A robot may drive fast only with its torso low. An inductive safety switch on the column proves this by sensing a target that rides on the lift's nut housing. Please design the target; one per robot, 150 a year.

Datum is the housing's underside, its rear face and its middle. The housing is 40 mm high and has two M3 threads in that face, 23 mm to one side, at heights of 22 and 33 mm. The switch looks at the same line. Its face is 7 mm behind the housing, its body is 40 mm high, and it reliably senses only magnetic metal, within 4 mm. It should change over when its centre is 80 mm below the datum. With the lift fully down and the buffer squeezed, its centre is 99 mm above, and it must still be fully covered. The column's wall is 45 mm from the middle. Air is dry, with some grease.

The switch needs magnetic steel, so I use S235 rather than aluminium. A strip 4 mm thick on the housing leaves a 3 mm gap to the switch, inside its 4 mm range.

The length follows from the two end positions. The lower edge lies 80 mm below the housing's underside, where the switch must change over. At the bottom of travel the switch's upper end is 99 + 20 = 119 mm above the underside, so the strip ends at 120 mm. That makes it 200 mm long. It is 20 mm wide, and keeps 12 mm from the column's wall.

The 3 mm heads of cap screws would fill the whole gap, so both M3 holes are countersunk, with 2 mm of steel left below. The strip is cut by laser, drilled in a jig and tumbled. Zinc plating, 8 µm thick, keeps rust off without using up the gap.

The model, in CadQuery:

```python
"""Height vane. y is the height over the ground, with the housing's underside at NUT_Z; x = 0 is the line of the two threads, and z = 0 the housing's rear face."""

import cadquery as cq

VANE = (20, 4, 200)
NUT_Z = 970
NUT_BLOCK = (64, 56, 40)
CLEAR = {2: 2.4, 2.5: 2.9, 3: 3.4, 4: 4.5, 5: 5.5, 6: 6.6, 8: 9, 10: 11}  # ISO 273, medium
FLAT_HEAD = 2.24  # ISO 10642, times the thread
FLUSH = 0.25  # how far a countersunk head lies under the face

VANE_Z, VANE_SCREWS = NUT_Z + (NUT_BLOCK[2] - VANE[2]) / 2, (NUT_Z + 22, NUT_Z + 33)


def vane_outline():
    """Drawn flat, with y as the height."""
    return (
        cq.Sketch()
        .push([(0, VANE_Z + VANE[2] / 2)])
        .rect(VANE[0], VANE[2])
        .reset()
        .vertices()
        .fillet(2)
    )


outline = vane_outline()
thickness = VANE[1]

plate = (
    cq.Workplane("XY")
    .placeSketch(outline)
    .extrude(thickness)
    .faces(">Z")
    .workplane(origin=(0, 0, 0))
    .pushPoints([(0, z) for z in VANE_SCREWS])
    .cskHole(CLEAR[3], FLAT_HEAD * 3 + 2 * FLUSH, 90)
)

result = plate
```
